- When a catapult ramp fires, it tries to rear up and lifts its front feet off the turf. This part ties a leg to a peg screwed into the ground beside it.
- Leg: round aluminium tube, 17 mm outside. A rubber foot 23 mm across covers its lowest 20 mm.
- Peg: 12 mm shank, parallel to the leg. Its head has a 20 mm flange, 3 mm thick, under a 12 mm hexagon that a socket about 18 mm across must reach from above.
- Lift: 130 N at each foot. The peg itself holds 400 N in turf.
- The part stays on the leg when the ramp is packed; the peg is removed each time.
- Mud and rain; 400 a year.

A flat plate with two holes does this job, so I cut it by laser from 6 mm 6061-T6, then tumble and anodise it. Nothing needs bending or machining.

The leg's hole is 17.3 mm, which leaves a bond line on the tube, just above the rubber foot. The peg's hole is 12.5 mm, so the peg turns freely and its flange bears on the plate.

The holes stand 30 mm apart. That leaves 12.5 mm between the leg and an 18 mm socket, and the same between the peg's shank and the foot. The ear is 21 mm wide, just over the flange.

The weakest section lies beside the tube, where two strips about 4.4 mm wide remain. Even if the bond ahead of it took nothing, the peg's pull would bend them with 130 N × 30 mm / 52 mm³ = 75 MPa. At the peg's full 400 N it is 230 MPa, just under the yield of 240, so the turf gives way before the plate does.

CAD program (CadQuery, mm):

```python
"""Peg collar. Bonded on a lower leg, just above its foot."""

import cadquery as cq

GLUE = 0.1
LOWER_LEG_D = 17
SCREW_PEG = (12, 200)
PEG_HEAD = (20, 3, 12, 9)
PEG_AT = 30
COLLAR_T = 6

r, ear = LOWER_LEG_D / 2 + 4.5, PEG_HEAD[0] / 2 + 0.5

result = (
    cq.Workplane("XY")
    .circle(r)
    .extrude(COLLAR_T)
    .pushPoints([(PEG_AT / 2, 0)])
    .slot2D(PEG_AT + 2 * ear, 2 * ear)
    .extrude(COLLAR_T)
    .pushPoints([(0, 0)])
    .circle((LOWER_LEG_D + 3 * GLUE) / 2)
    .cutBlind(COLLAR_T)
    .pushPoints([(PEG_AT, 0)])
    .circle((SCREW_PEG[0] + 0.5) / 2)
    .cutBlind(COLLAR_T)
)
```
